A furnace cabinet with four heated tubes needs a fixed front panel for its instruments, in an opening 220 mm wide and 2,197 mm high between frame tubes. From the middle of the opening's lower edge, the tubes' axes are 662, 1,081, 1,500 and 1,919 mm up. Each tube has three controllers (body 45 × 92, bezel 48 × 95 mm) and one limiter (45 × 45). One pressure gauge (68 × 68) serves all. These clip into a 2 mm panel. An emergency button for a 22.3 mm hole sits 20 mm right and 909 mm up, under a guard 97 mm square; a cable passes 75 mm left and 914 mm up through a grommet for a 12 mm hole. Indoors, 20 a year.

The operator should see at once which readings belong to which tube, so each row of three controllers sits at its tube's own height, with the limiter 100 mm above the middle one. The gauge takes the free space between the second and third rows.

The panel is one flat DC01 sheet, 218 × 2,195 mm, laser cut, welded into the frame and enamelled with it. The instruments' clips settle the thickness at 2 mm.

Controllers stand at 64 mm pitch. That leaves 16 mm between bezels for fingers, 18.5 mm of metal between cut-outs and 22.25 mm at each edge. Between a controller's cut-out and the limiter's, 31 mm remains. The button's guard reaches from 860 to 958 mm, clear of the lowest limiter and of the second row.

Three fits need an allowance. Enamel adds about 0.1 mm on each edge, so instrument openings as large as the bodies would end 0.2 mm too small: they are cut 45.5 × 92.5, 45.5 × 45.5 and 68.5 × 68.5 mm, which leaves 0.3 mm of play under the enamel. A button's hole cut at 22.3 mm would likewise shrink to 22.1 mm, so it is cut 22.5 mm; the cable's stays at 12 mm, as its rubber grommet gives way. A sheet as large as the frame's opening would have no play to go in: this one is 2 mm smaller each way, which leaves a gap of 1 mm all round for the weld to bridge.

All openings are cut in one laser setting, so twenty panels need no tool.

The model, in FreeCAD:

```python
"""The instrument panel, drawn about its own middle: x to the right, y up, front face on z = 0.

The opening's lower edge, from which the brief measures, is at y = -1098.5.
Places among the sizes are the whole furnace's, heights from the floor; there the panel's middle is at 2590 across and 1144.5 up.
"""

import FreeCAD as App
import Part
from FreeCAD import Vector

LEVELS = 4
LEVEL_PITCH = 419
LOWEST_AXIS = 708
AXES = [LOWEST_AXIS + k * LEVEL_PITCH for k in range(LEVELS)]
BOX = 40
FOOT_H = 6
CEILING_Z = 2243
SHEET = 2
HOSE_HOLE = 12
STATION_L = 2440
STOP_HOLE = 22.5  # enamel leaves 22.3
FURNACE_X = STATION_L
SCAVENGER_BAY = 220
WELD_GAP = 1  # all round the sheet, so that it goes into the frame
GAUGE_CUT = (68.5, 68.5)  # instruments' openings: 0.5 over the body, of which enamel takes 0.2
GAUGE_Z, TERMINAL_WAY = (AXES[1] + AXES[2]) / 2, (2515, 960)
FURNACE_STOP = (2610, 955)
ZONE_CONTROL_PITCH = 64
ZONE_CONTROL_CUT = (45.5, 92.5)
LIMIT_CONTROL_UP = 100
LIMIT_CONTROL_CUT = (45.5, 45.5)


def bosses(d, span, spots=((0, 0),)):
    """Cylinders along z over span, about spots."""
    return [Part.makeCylinder(d / 2, span[1] - span[0], Vector(x, y, span[0])) for x, y in spots]


def pads(w, h, zs, spots=((0, 0),)):
    """Rectangles about spots, extruded along z."""
    return [Part.makeBox(w, h, zs[1] - zs[0], Vector(x - w / 2, y - h / 2, zs[0])) for x, y in spots]


def flat_panel(w, h, t, screws, d):
    """Plain sheet about the origin, its face on z = 0."""
    return pads(w, h, (-t, 0))[0].cut(bosses(d, (-t, 0), screws))


def scavenger_panel(way, d):
    return flat_panel(SCAVENGER_BAY - 2 * WELD_GAP, CEILING_Z - FOOT_H - BOX - 2 * WELD_GAP, SHEET, [way], d)


SKIN_X, SKIN_Z = FURNACE_X + BOX + SCAVENGER_BAY / 2, (CEILING_Z + FOOT_H + BOX) / 2
ZONE_CONTROL_SPOTS = [(k * ZONE_CONTROL_PITCH, z - SKIN_Z) for z in AXES for k in (-1, 0, 1)]
LIMIT_CONTROL_SPOTS = [(0, z + LIMIT_CONTROL_UP - SKIN_Z) for z in AXES]

panel = scavenger_panel((TERMINAL_WAY[0] - SKIN_X, TERMINAL_WAY[1] - SKIN_Z), HOSE_HOLE)
panel = panel.cut(pads(*ZONE_CONTROL_CUT, (-SHEET, 0), ZONE_CONTROL_SPOTS))
panel = panel.cut(pads(*LIMIT_CONTROL_CUT, (-SHEET, 0), LIMIT_CONTROL_SPOTS))
panel = panel.cut(pads(*GAUGE_CUT, (-SHEET, 0), [(0, GAUGE_Z - SKIN_Z)]))
panel = panel.cut(bosses(STOP_HOLE, (-SHEET, 0), [(FURNACE_STOP[0] - SKIN_X, FURNACE_STOP[1] - SKIN_Z)]))

result = panel
Part.show(result)
```
